- Grips one blade of a plug-in fuse and passes 125 A to a copper pad.
- Datum: the pad's face, and the centre of its 4.3 mm hole.
- An M4 screw comes up through the pad. Its nut, 8 × 11 × 4 mm, lies inside the clip and must not turn.
- The blade is 6 mm thick and 15 mm deep. Its lower edge stands 10 mm above the pad, and its end lies 5 mm outward of the hole.
- A separate U spring of 6 mm strip squeezes the jaws from the outer end with about 60 N. It is centred 17.2 mm above the pad, and its bends end 3.1 mm outward of the hole. It must not slip up or down.
- The fuse is pushed in and pulled out from the front by hand with a puller.
- 240,000 a year.

A separate spring supplies the grip, so the clip can be plain copper and only has to conduct. It is blanked from 1.5 mm strip, bent on a multi-slide and silver plated.

At 12 mm wide, the two legs give 2 × 12 × 1.5 = 36 mm² below the spring's notches, or 3.5 A/mm² at 125 A. The foot is wide enough for the nut, and the legs on either side keep it from turning.

The jaws run parallel from 13 to 21.5 mm above the pad, well within the blade's depth. They are bent slightly closed, so that the blade opens them. Above that they flare to a mouth of almost 9 mm, which guides a 6 mm blade in.

Notches 6.2 mm high and 2.9 mm deep in the outer edges take the 6 mm spring. They stop it sliding when a fuse is pulled.

CAD program (OpenSCAD, mm):

```openscad
// Fuse clip, drawn on its side: from the hole's centre on the pad's face, y runs up from the pad and z outward.
// PAD_Y, BLADE_Y and STRAP_Y count from the switch's mounting face, CLIP_Z and STRAP_Z from the middle of the fuse.

$fn = 96;

DEPTH = 60;
BAR = 3;
// NH00 base: clips 56.5 apart inside
CLIP_Z = 34.25;
CLIP_W = 12;
CLIP_T = 1.5;
STRAP_T = 0.8;
STRAP_W = 6;
BLADE_T = 6;
BLADE_H = 15;
BLADE_L = 78.5;
BLADE_Y = 76;
PAD_Y = DEPTH + 2 * BAR;
CLIP_HOLE = 4.3;

function unit(v) = v / norm(v);
function left(v) = [-v.y, v.x];
function reversed(list) = [for (i = [len(list) - 1 : -1 : 0]) list[i]];

// The line at a distance to the left of a centre line with rounded corners.
function side_line(points, radius, distance, steps = 24) =
    let (last = len(points) - 1)
    [
        points[0] + distance * left(unit(points[1] - points[0])),
        for (i = [1 : last - 1])
            let (
                a = unit(points[i] - points[i - 1]),
                b = unit(points[i + 1] - points[i]),
                turn = sign(cross(a, b)),
                centre = points[i] + unit(b - a) * 2 * radius / norm(a + b),
                start = atan2(a.y, a.x),
                sweep = turn * acos(a * b)
            )
            for (k = [0 : steps])
                let (t = start + sweep * k / steps)
                centre - (turn * radius - distance) * [-sin(t), cos(t)],
        points[last] + distance * left(unit(points[last] - points[last - 1]))
    ];

// A strip bent along a centre line, with that inside radius.
module bent(points, thickness, radius, width) {
    middle = radius + thickness / 2;
    linear_extrude(height = width, center = true)
        polygon(concat(
            side_line(points, middle, thickness / 2),
            reversed(side_line(points, middle, -thickness / 2))
        ));
}

STRAP_Y = BLADE_Y + BLADE_H / 2 - 0.3;
STRAP_Z = BLADE_L / 2 + 2.1;  // its back is the blade's end stop
JAW_X = (BLADE_T + CLIP_T) / 2 - 0.03;
CLIP_HALF = [
    [7, CLIP_T / 2],
    [JAW_X, 13],
    [JAW_X, 21.5],
    [JAW_X + 1.4, BLADE_Y + BLADE_H - PAD_Y - 0.3]
];
CLIP_NOTCH = CLIP_Z + CLIP_W / 2 - STRAP_Z + 5 * STRAP_T;
CLIP = concat([for (p = reversed(CLIP_HALF)) [-p.x, p.y]], CLIP_HALF);

difference() {
    bent(CLIP, CLIP_T, CLIP_T, CLIP_W);
    rotate([90, 0, 0])
        cylinder(d = CLIP_HOLE, h = 2 * CLIP_T + 1, center = true);
    // notches that keep the spring in place
    translate([0, STRAP_Y - PAD_Y, CLIP_W / 2])
        cube([20, STRAP_W + 0.2, 2 * CLIP_NOTCH], center = true);
}
```
